Two gears of a servo share one stationary axle, and this is the axle. Heights run from the gear deck's upper face.

Below, a steel seat with a 2.00 mm bore reaches from -2.9 to 0.3; the axle must be held tight in it, and nothing may stand out underneath. Above, a bronze bush with a 2.01 mm bore runs from 10.5 to 13.2 and must slip on by hand. The lower gear turns between 0.32 and 2.72 at up to 4,670 rpm. The upper one turns between 2.74 and 10.24 at 292 rpm. Both have bores of 2.03 mm, and the lower gear is already in place when the axle goes in from above.

At stall the upper gear is pushed sideways by 570 N at height 5.2 and by 215 N at height 9.0. There is grease throughout. 5,000 a year.

The bores fix the diameter near 2 mm, so strength has to come from the steel. I use 100Cr6 hardened to 60 HRC. The upper gear is a stiff sleeve and passes its load to the pin near its two ends, close to the supports. On that basis I estimate 920 MPa of bending at stall, to be confirmed by test.

The shaft is ground to 1.99 mm, which gives 0.04 mm of play in the gears and 0.02 mm in the bush. The lowest 2.9 mm is left at 2.01 mm. That is 0.01 mm over the seat's bore, yet it still passes through the lower gear's 2.03 mm.

The pin is 16 mm long and ends at 13.1 mm, just inside the bush, with its foot flush under the seat. It has no head or groove, so it is sheared from wire with both ends pointed in one blow, then hardened and ground centreless. The 0.2 mm points guide it into seat and bush.

The part in CadQuery (millimetres):

```python
"""Centre pin. The origin lies in its lower end, 2.9 under the gear deck's upper face."""

import cadquery as cq

PIN_D = 1.99
PIN_CHAMFER = 0.2
CENTRE_PIN_L = 16
PIN_SEAT_L = 2.9
PIN_FOOT_D = 2.01  # the centre pin's foot is pressed into its seat, flush with the lower end

result = (
    cq.Workplane("XY")
    .circle(PIN_D / 2)
    .extrude(CENTRE_PIN_L)
    .circle(PIN_FOOT_D / 2)
    .extrude(PIN_SEAT_L)
    .faces("<Z or >Z")
    .edges()
    .chamfer(PIN_CHAMFER)
)
```
